Body that guides a sampler's sealed piston and carries all other parts; 300 a year, under 0.5 kg, helium at 2.5 bar. Datum: piston axis, x=0 abreast of the drum spindle, z up.

- Piston: 19.85 mm, O-rings for a 20 mm bore, standing at 20.5 mm free; inserted from the front. Over 35 mm, rings cross the ports. Nose stops at x−134.3.
- Inlet, x−53.8: 14 mm press spigot, 5 deep from z21.
- Reactor, x−88.8: M16×0.75 drop tube from z−21; above, 12.7×2 window between O-rings under an M16×0.75 ring.
- M5 gas fittings, +y side: x−53.8 z0; x−88.8 z−10.7.
- Chassis, z14: M3 at x−39.5/−24.5, y±13.5; 3 mm pins at x−32, y±13.5. Between them, at y0, a 3 mm guide pin reaches into the bore to z8, in the piston's slot.
- Side plates, y±17: M3 at x−37.5/−26.5, z−9; −y side, 3 mm dowels at x−40/−24, z−16.
- Front plate: M3 at z±15.
- Top: M2.5 at x−91.5, y±10.5; 3 mm pin at x−70, y8.

Everything is located from one bore, so I want one solid piece, and the mass limit makes it aluminium. It needs 34 m of bar a year, enough for its own extrusion die. The barrelled, grooved flanks, 43 mm across, then need no milling. At the rear the block is milled down to a 34 mm wide pad with its top at z 14, which seats chassis and side plates.

The 20 mm bore is honed, hard anodised and lapped, as rings slide in it. Each ring enters at 20.5 mm, so the mouth opens to 21.1 mm over 1.5 mm at 20°, with rounded edges. Ports that a ring crosses lie in scallops with 14° ramps; a plain drilled edge would cut the rubber.

The drop tube's seat is 8.2 mm deep and leaves about 2.5 mm of metal under the bore, which holds the 1.5 mm carrier duct. The window's pocket has a shoulder at 6.3 mm, where its ring stops, so tightening cannot crush the glass.

CAD program (build123d, mm):

```python
"""Guide block."""

import math
from build123d import *

def polar(radius, angle):
    return radius * math.cos(math.radians(angle)), radius * math.sin(math.radians(angle))


UP = (Align.CENTER, Align.CENTER, Align.MIN)
DOWN = (Align.CENTER, Align.CENTER, Align.MAX)
EDGE = 0.3  # broken edge and lead-in
DOWEL_SEAT = 2.98
HOLE_R = 60
INLET_ANGLE = 153.75
INLET_X, AXIS_Y = polar(HOLE_R, INLET_ANGLE)
STROKE = 35
REACTOR_X = INLET_X - STROKE
INLET_D, OUTLET_D, SIGHT_D = 11, 11.5, 8
BORE = 20
NOSE_END = -45.5
GUIDE_X = -32
BLOCK_FRONT, BLOCK_REAR = REACTOR_X + NOSE_END, -20
BLOCK_BOTTOM, BLOCK_TOP = -21, 21
BARREL_HALF, BARREL_Z, BARREL_R = 21.5, 4, 80
GROOVES, GROOVE_W, GROOVE_DEEP = (-16.3, -1.2, 15), 1.8, 0.7
STEP_X, STEP_Z, PAD_HALF = -44, 14, 17  # seats of chassis and side plates
LEAD_L, LEAD_ANGLE, LEAD_BLEND = 1.5, 20, 1  # both mouths of the bore: a lead-in to ISO 3601-2 with rounded edges, which ends short of the rings' tracks
PORT_THREAD, PORT_PITCH = 16, 0.75  # drop tube and window ring; both stop two pitches or more short of the tap's tip
PORT_CORE = PORT_THREAD - PORT_PITCH
OUTLET_TAPPED, OUTLET_SEAT, WINDOW_TAPPED, WINDOW_SHOULDER = 7, 8.2, 5.15, 6.3
WINDOW_T = 2
WINDOW_POCKET = 13
SEAL_GAP = 1.2
WINDOW_SEAT = WINDOW_SHOULDER + WINDOW_T + SEAL_GAP
CHUTE_SPIGOT = 14
CHUTE_SEAT = 5
GAS_PORTS = [(INLET_X, 0, 20.3), (REACTOR_X, -10.7, 18.8)]  # purge and carrier: x, z, spot face
GAS_THREAD, GAS_TAPPED, GAS_DUCT, GAS_SPOT = 5, 6, 1.5, 10
RAMP_ANGLE, RAMP_L, RAMP_R = 14, 1.3, 8  # every port that a seal crosses lies in a shallow scallop, whose ramps ease the ring back in
RAMP_SLOPE = math.tan(math.radians(RAMP_ANGLE))
RAMPS = [(INLET_X, 90, INLET_D), (INLET_X, 0, GAS_DUCT), (REACTOR_X, 90, SIGHT_D), (REACTOR_X, -90, OUTLET_D)]  # x, angle from +y toward +z, port
FRONT_SCREWS = [(0, -15), (0, 15)]
CHASSIS_SCREWS = [(x, y) for x in (-39.5, -24.5) for y in (-13.5, 13.5)]
CHASSIS_DOWELS = [(GUIDE_X, -13.5), (GUIDE_X, 13.5)]
SIDE_SCREWS = [(-37.5, -9), (-26.5, -9)]
SIDE_DOWELS = [(-40, -16), (-24, -16)]  # on the motor's side; the bearing plate finds its place by the pinion's journal
DOWEL_DEEP, M3_TAPPED = 5, 8
COVER_SCREWS, COVER_TAPPED = [(-91.5, -10.5), (-91.5, 10.5)], 6
PIN_R = 78
PIN_DEEP = 7.5
PIN_AT = polar(PIN_R, INLET_ANGLE)


def nearest(shapes, *points):
    return [min(shapes, key=lambda s: math.dist(tuple(s.center())[: len(p)], p)) for p in points]


def barrel(z):
    """Half width of the block at a height above the piston's axis."""
    return BARREL_HALF - BARREL_R + math.sqrt(BARREL_R**2 - (z - BARREL_Z) ** 2)


def block_section(grooved=True, grow=0.0):
    """The extruded section, as (y, z)."""
    with BuildSketch() as sketch:
        with BuildLine():
            side = ThreePointArc(*[(barrel(z) + grow, z) for z in (BLOCK_BOTTOM, BARREL_Z, BLOCK_TOP)])
            Polyline(side @ 1, (0, BLOCK_TOP), (0, BLOCK_BOTTOM), side @ 0)
        make_face()
        for z in GROOVES if grooved else ():
            lower, upper = z - GROOVE_W / 2, z + GROOVE_W / 2
            Polygon((barrel(z) - GROOVE_DEEP, z), (barrel(lower), lower), (barrel(z) + 1, z), (barrel(upper), upper), align=None, mode=Mode.SUBTRACT)
        mirror(about=Plane.YZ)
    return sketch.sketch


def ramp_centre(angle, port):
    """The axis of a port's scallop, as (y, z): its ramps run out RAMP_L beyond the port's edge."""
    return polar(BORE / 2 - RAMP_R + (port / 2 + RAMP_L) * RAMP_SLOPE, angle)


def bore_mouth():
    """Half section of what a lead-in takes from the bore's end, as (depth, radius)."""
    throat, lip = (LEAD_L, BORE / 2), (0, BORE / 2 + LEAD_L * math.tan(math.radians(LEAD_ANGLE)))
    with BuildSketch() as sketch:
        Polygon((-1, 0), (2 * LEAD_L, 0), (2 * LEAD_L, BORE / 2), throat, lip, (0, BORE), (-1, BORE), align=None)
        fillet(nearest(sketch.vertices(), throat), LEAD_BLEND)
        fillet(nearest(sketch.vertices(), lip), EDGE)
    return sketch.sketch


top, bottom = Plane.XY.offset(BLOCK_TOP), Plane((0, 0, BLOCK_BOTTOM), z_dir=(0, 0, -1), x_dir=(1, 0, 0))
with BuildPart() as block:
    extrude(Plane.YZ.offset(BLOCK_FRONT) * block_section(), BLOCK_REAR - BLOCK_FRONT, dir=(1, 0, 0))
    with BuildSketch(Plane.YZ.offset(STEP_X)):  # seats of chassis, motor plate and bearing plate
        Rectangle(60, 60)
        with Locations((0, STEP_Z)):
            Rectangle(2 * PAD_HALF, 60, align=(Align.CENTER, Align.MAX), mode=Mode.SUBTRACT)
    extrude(amount=BLOCK_REAR - STEP_X, mode=Mode.SUBTRACT)
    with BuildSketch():  # the piston's bore; the rings go in at the front, and the piston's shank runs out at the rear
        with Locations((BLOCK_FRONT, 0)):
            Rectangle(BLOCK_REAR - BLOCK_FRONT, BORE / 2, align=(Align.MIN, Align.MIN))
            add(bore_mouth())
        with Locations((BLOCK_REAR, 0)):
            add(bore_mouth().mirror(Plane.YZ))
    revolve(axis=Axis.X, mode=Mode.SUBTRACT)
    with Locations(top):
        with Locations((INLET_X, 0)):
            CounterSinkHole(CHUTE_SPIGOT / 2, CHUTE_SPIGOT / 2 + EDGE, CHUTE_SEAT, 90)
            Hole(INLET_D / 2, BLOCK_TOP)
        with Locations((REACTOR_X, 0)):
            CounterBoreHole(PORT_CORE / 2, PORT_THREAD / 2, WINDOW_TAPPED, WINDOW_SHOULDER)
            CounterBoreHole(SIGHT_D / 2, WINDOW_POCKET / 2, WINDOW_SEAT, BLOCK_TOP)
        with Locations(*COVER_SCREWS):
            Hole(1.25, COVER_TAPPED)
        with Locations((PIN_AT[0], PIN_AT[1] - AXIS_Y)):
            Hole(DOWEL_SEAT / 2, PIN_DEEP)
    with Locations(bottom), Locations((REACTOR_X, 0)):
        CounterBoreHole(PORT_CORE / 2, PORT_THREAD / 2, OUTLET_TAPPED, OUTLET_SEAT)
        Hole(OUTLET_D / 2, -BLOCK_BOTTOM)
    with Locations(Plane.XY.offset(STEP_Z)):
        with Locations(*CHASSIS_SCREWS):
            Hole(1.5, M3_TAPPED)
        with Locations(*CHASSIS_DOWELS, (GUIDE_X, 0)):
            Hole(DOWEL_SEAT / 2, DOWEL_DEEP)
    for side in (-1, 1):
        with Locations(*[Plane((x, side * PAD_HALF, z), z_dir=(0, side, 0)) for x, z in SIDE_SCREWS]):
            Hole(1.5, M3_TAPPED)
    with Locations(*[Plane((x, -PAD_HALF, z), z_dir=(0, -1, 0)) for x, z in SIDE_DOWELS]):
        Cylinder(DOWEL_SEAT / 2, DOWEL_DEEP, align=DOWN, mode=Mode.SUBTRACT)
    with Locations(*[Plane((BLOCK_FRONT, y, z), z_dir=(-1, 0, 0)) for y, z in FRONT_SCREWS]):
        Hole(1.5, M3_TAPPED)
    for x, z, face in GAS_PORTS:
        with Locations(Plane((x, face, z), z_dir=(0, 1, 0))):
            Cylinder(GAS_SPOT / 2, 5, align=UP, mode=Mode.SUBTRACT)
            Cylinder(GAS_THREAD / 2, GAS_TAPPED, align=DOWN, mode=Mode.SUBTRACT)
            Cylinder(GAS_DUCT / 2, face, align=DOWN, mode=Mode.SUBTRACT)
    for x, angle, port in RAMPS:
        middle, half = Vector(x, *ramp_centre(angle, port)), port / 2 + 2 * RAMP_L
        with BuildSketch(Plane(middle, x_dir=(1, 0, 0), z_dir=(0, *polar(1, angle - 90)))):
            Polygon((-half, 0), (half, 0), (half, RAMP_R - half * RAMP_SLOPE), (0, RAMP_R), (-half, RAMP_R - half * RAMP_SLOPE), align=None)
        revolve(axis=Axis(middle, (1, 0, 0)), mode=Mode.SUBTRACT)

result = block.part
```
